- A satellite's camera box hangs under its body on an upright aluminium plate, 8 mm thick and 340 to 440 mm wide. Two of these parts stiffen that plate, so that the cameras don't swing in launch vibration.
- Datum: the plate's outer face, at the lowest of three screw holes. The holes are 4.5 mm, for M4 screws from behind, at heights 0, 70 and 140 mm.
- The camera box, with its soft covering, ends 38 mm below the datum. The part must not touch it.
- The plate is bolted to the body 235 mm above the datum. Two struts from the body brace it 25 mm below the datum. Each is held by an M6 screw, whose 10 mm head stands on the plate's outer face, 14 mm to the side of a part's middle.
- Load: 9 kg of cameras and structure at 6 g, across the plate.
- 4 a year.

The plate is strong enough but thin, and bends easily across its 8 mm. Depth is what helps, so the rib stands on edge. At its shallow end, 68 mm deep, an 8 mm rib has 8 x 68³ / 12 = 210,000 mm⁴. The plate has less than 19,000 even where it is widest.

It is laser-cut from 8 mm 6061-T6 plate. Three M4 threads, 10 mm deep, go into the back edge, with 2 mm of metal on each side of them. So no flange or bracket is needed.

The rib runs from 35 mm below the lowest screw, 3 mm clear of the camera box, to 20 mm above the highest. It is 72 mm deep at the bottom, 90 mm at its widest and 68 mm at the top. Three 9 mm holes lie in its front half.

The part in CadQuery (millimetres):

```python
"""Hanger rib. x runs out from the plate's outer face and y upward; the lowest screw, the brief's datum, is at y = 175."""

import cadquery as cq

HANGER = 8
HANGER_RIB_SCREWS = (175, 245, 315)
METRIC = {3: (0.5, 3.4, 5.5, 2.5), 4: (0.7, 4.5, 7, 3), 5: (0.8, 5.5, 8.5, 4), 6: (1, 6.6, 10, 5), 8: (1.25, 9, 13, 6), 10: (1.5, 11, 16, 8), 12: (1.75, 13.5, 18, 10)}


def tapped(plane, points, d, depth):
    """Blind threads, with the tap drill three pitches deeper."""
    pitch = METRIC[d][0]
    threads = cq.Workplane(plane).pushPoints(points).circle(d / 2).extrude(depth)
    drills = cq.Workplane(plane).pushPoints(points).circle(round(d - pitch, 1) / 2).extrude(depth + 3 * pitch)
    return threads.union(drills)


part = (
    cq.Workplane("XY")
    .workplane(offset=-HANGER / 2)
    .polyline([(0, 140), (72, 140), (90, 260), (68, 335), (0, 335)])
    .close()
    .extrude(HANGER)
    .edges("|Z")
    .fillet(3)
    .faces(">Z")
    .workplane(origin=(0, 0, 0))
    .pushPoints([(57, y) for y in (212, 243, 293)])
    .hole(9)
    .cut(tapped("YZ", [(y, 0) for y in HANGER_RIB_SCREWS], 4, 10))
)

result = part
```
